- The still half of a gripper for sheet lying square to the cylinder. Origin on the pivot: z forward, x outward, y along the pivot.
- Pivot: 6 mm pin. Room beside it: y = 0 to -9.55; the other jaw fills +y there.
- Key: 4.49 mm pin at x = 8.1, z = -14, entering from -y.
- A 4 mm cam pin crosses at x = 0, moving from z = -22 to -9. With it moves a block 8.5 mm wide about y = 0, reaching z = -5.6. The yoke's floor is at z = -32.5.
- Tip: screw axis x = 22, y = 0; seat z = 8.3, which the tip covers from x = 15.8 to 28.2; its lips, 12.9 mm apart, straddle the jaw; M5 screw reaching 6.9 mm below the seat.
- The other jaw's tail swings underneath at y > 4.7, up to z = 0.5 at x = 14.
- Load: 600 N toward -z on the tip.
- 2,000 a year.

The tip sits on the middle plane, but the pivot leaves this jaw only one side. That gives an offset head on a stepped arm, awkward to mill from bar, so it is cast in 42CrMo4 and then machined on its bore, seat, slot, key hole and thread, and on the sides of arm and head: the 0.15 mm left beside the arm and the 0.2 mm between the tip's lips are too little for a raw casting.

The arm is 9.4 mm thick. Below z = -4.7 it thins to 4.7 mm, which lets the block pass with 0.5 mm to spare. The tail ends at a radius of 29.5 mm, 3 mm short of the floor. Its slot is 5 mm wide and carries nothing, so general tolerances are enough.

The head is 12.7 mm wide and ends at z = 1.4, above the other jaw's tail; its overhanging heel is rounded there. Head and arm overlap by only 6.3 mm in width: 600 × 7.5 / (6.3 × 6.6² / 6) is about 100 MPa in bending, before the offset's twist. The M5 thread goes right through the head and uses all of the screw.

The part in FreeCAD (millimetres):

```python
"""Fixed flange jaw."""

import math
import FreeCAD as App
import Part
from FreeCAD import Vector

BREAK = 0.3  # lead-ins and broken edges
M5 = 5
BODY_L = 81
COUNTERSINK = 0.3  # the thread's mouth is sunk by twice this on the radius
STROKE = 13
PIVOT_D = 6
CAM_PIN_D = 4
PIN_PLAY = 0.05
OVERRUN = 0.6  # the slot runs on past the stroke, so that only the shock pads stop it
FIXED_SLOT_W = CAM_PIN_D + 1  # the cam pin passes the fixed jaw freely
KEY_AT = (8.1, -14)  # from the pivot: a stepped pin in the yoke wall holds the fixed jaw's tail
KEY_STEM_D = 4.5
CAM_CLOSED = 22
CAM_OPEN = CAM_CLOSED - STROKE
JAW_T, TAIL_T, JAW_PLAY = 9.4, 4.7, 0.1
JAW_IN = JAW_PLAY / 2
JAW_OUT = JAW_IN + JAW_T
TAIL_IN = JAW_OUT - TAIL_T
TAIL_R = 29.5
TAIL_FRONT = 7
TAIL_FRONT_R = 1.5
BLEND_R = 3
FIXED_HUB = 8.5
HUB_BOSS = 4.7
FLANGE_REACH, FLANGE_GRIP_Z, FLANGE_BACK = 22, 15.8, 14.4
HEAD_W, HEAD_HEEL, HEAD_NOSE, ARM_END = 12.7, 8, 9, 7.5  # from the tip's screw
LIP_AT, LIP_BELOW = 6.5, 6
FIXED_NOSE_R, HEEL_R, FIXED_STEP_R = 2, 1.5, 1.5
SEAT_PAD, SEAT_RELIEF = 8, 0.3
SADDLE_R = 7.5
SADDLE_X = 7.8
FIXED_SEAT = 7.5
FLANGE_FIXED = Vector(FLANGE_REACH, 0, FLANGE_GRIP_Z)


def line(a, b):
    return Part.LineSegment(a, b).toShape()


def arc(a, through, b):
    return Part.Arc(a, through, b).toShape()


def prism(edges, y, length):
    """A solid from a closed profile in x and z, from y along length."""
    face = Part.Face(Part.Wire(edges))
    face.translate(Vector(0, y, 0))
    return face.extrude(Vector(0, length, 0))


def nearest(edges, point):
    """Of these edges, the one nearest to the point."""
    return min(edges, key=lambda e: (e.CenterOfMass - point).Length)


def drilled(at, way, d, depth, sink):
    """What a drill takes out from a point along way: the hole and a 90 degree countersink."""
    r = d / 2
    return Part.makeCylinder(r, depth, at, way).fuse(Part.makeCone(r + sink, r, sink, at, way))


def blend(x, step, centre, radius, inside):
    """The fillet between the upright line at x and the lower half of a circle: its points on the line, midway and on the circle.

    Its own centre lies at x + step, inside or outside the circle.
    """
    r = abs(step)
    reach = radius - r if inside else radius + r
    middle = Vector(x + step, 0, centre.z - math.sqrt(reach**2 - (x + step - centre.x) ** 2))
    on_line = Vector(x, 0, middle.z)
    on_circle = centre + (middle - centre) * (radius / reach)
    outward = (on_line - middle) + (on_circle - middle)
    return on_line, middle + outward * (r / outward.Length), on_circle


def saddle_outline():
    """The fixed flange jaw without its head."""
    end = FLANGE_REACH - ARM_END
    pivot = Vector(0, 0, 0)
    saddle = Vector(SADDLE_X, 0, math.sqrt((FIXED_HUB + SADDLE_R) ** 2 - SADDLE_X**2))
    crown = saddle * (FIXED_HUB / saddle.Length)
    back = blend(end, -BLEND_R, pivot, TAIL_R, True)
    front = blend(-TAIL_FRONT, TAIL_FRONT_R, pivot, TAIL_R, True)
    neck = blend(-TAIL_FRONT, -BLEND_R, pivot, FIXED_HUB, False)
    horn = blend(end, -2 * BREAK, saddle, SADDLE_R, False)
    return [
        line(horn[0], back[0]),
        arc(*back),
        arc(back[2], Vector(0, 0, -TAIL_R), front[2]),
        arc(front[2], front[1], front[0]),
        line(front[0], neck[0]),
        arc(*neck),
        arc(neck[2], Vector(-FIXED_HUB, 0, 0), crown),
        arc(crown, saddle - Vector(0, 0, SADDLE_R), horn[2]),
        arc(horn[2], horn[1], horn[0]),
    ]


def jaw_head(tip, back, seat, nose_r):
    """A jaw's head: the seat between two reliefs, and the lip at its nose."""
    pad, relief = SEAT_PAD / 2, -seat - SEAT_RELIEF
    profile = [(-HEAD_HEEL, -back), (HEAD_NOSE, -back), (HEAD_NOSE, -LIP_BELOW), (LIP_AT, -LIP_BELOW), (LIP_AT, relief), (pad, relief), (pad, -seat),
               (-pad, -seat), (-pad, relief), (-HEAD_HEEL, relief)]
    points = [tip + Vector(x, 0, z) for x, z in profile]
    head = prism(Part.makePolygon(points + points[:1]).Edges, -HEAD_W / 2, HEAD_W)
    head = head.makeFillet(nose_r, [nearest(head.Edges, tip + Vector(HEAD_NOSE, 0, -back))])
    head = head.makeFillet(2 * BREAK, [nearest(head.Edges, tip + Vector(HEAD_NOSE, 0, -LIP_BELOW))])
    return head.cut(heel_corner(tip, back))


def heel_corner(tip, back):
    """What rounds a head's heel, where it overhangs the arm."""
    corner = tip + Vector(-HEAD_HEEL, 0, -back)
    centre = corner + Vector(HEEL_R, 0, HEEL_R)
    below, beside = corner + Vector(HEEL_R, 0, 0), corner + Vector(0, 0, HEEL_R)
    diagonal = HEEL_R / math.sqrt(2)
    edges = [line(corner, below), arc(below, centre - Vector(diagonal, 0, diagonal), beside), line(beside, corner)]
    return prism(edges, -JAW_IN, HEAD_W)


def tail_step():
    """Where a jaw has half its thickness, so that its tail passes the cross piece."""
    size = 2 * BODY_L
    step = Part.makeBox(size, JAW_T, size, Vector(-size / 2, -TAIL_IN, -HUB_BOSS - size))
    return step.makeFillet(FIXED_STEP_R, [nearest(step.Edges, Vector(0, -TAIL_IN, -HUB_BOSS))])


def cam_slot():
    """The fixed jaw's straight slot."""
    r = FIXED_SLOT_W / 2
    low, high = -CAM_CLOSED - OVERRUN, OVERRUN - CAM_OPEN
    edges = [
        line(Vector(r, 0, low), Vector(r, 0, high)),
        arc(Vector(r, 0, high), Vector(0, 0, high + r), Vector(-r, 0, high)),
        line(Vector(-r, 0, high), Vector(-r, 0, low)),
        arc(Vector(-r, 0, low), Vector(0, 0, low - r), Vector(r, 0, low)),
    ]
    return prism(edges, JAW_T, -3 * JAW_T)


tip = FLANGE_FIXED
back = FLANGE_BACK

jaw = prism(saddle_outline(), -JAW_IN, -JAW_T)
jaw = jaw.cut(tail_step())
jaw = jaw.fuse(jaw_head(tip, back, FIXED_SEAT, FIXED_NOSE_R)).removeSplitter()
jaw = jaw.cut(cam_slot())

# pivot hole, sunk at both ends
pivot_d = PIVOT_D + PIN_PLAY
jaw = jaw.cut(drilled(Vector(0, -JAW_OUT, 0), Vector(0, 1, 0), pivot_d, JAW_OUT, BREAK))
jaw = jaw.cut(Part.makeCone(pivot_d / 2 + BREAK, pivot_d / 2, BREAK, Vector(0, -JAW_IN, 0), Vector(0, -1, 0)))

# the tip's screw
jaw = jaw.cut(drilled(tip - Vector(0, 0, back), Vector(0, 0, 1), M5, back - LIP_BELOW, 2 * COUNTERSINK))

# the key in the tail
jaw = jaw.cut(drilled(Vector(KEY_AT[0], -JAW_OUT, KEY_AT[1]), Vector(0, 1, 0), KEY_STEM_D, JAW_T, BREAK))

result = jaw.removeSplitter()
Part.show(result)
```
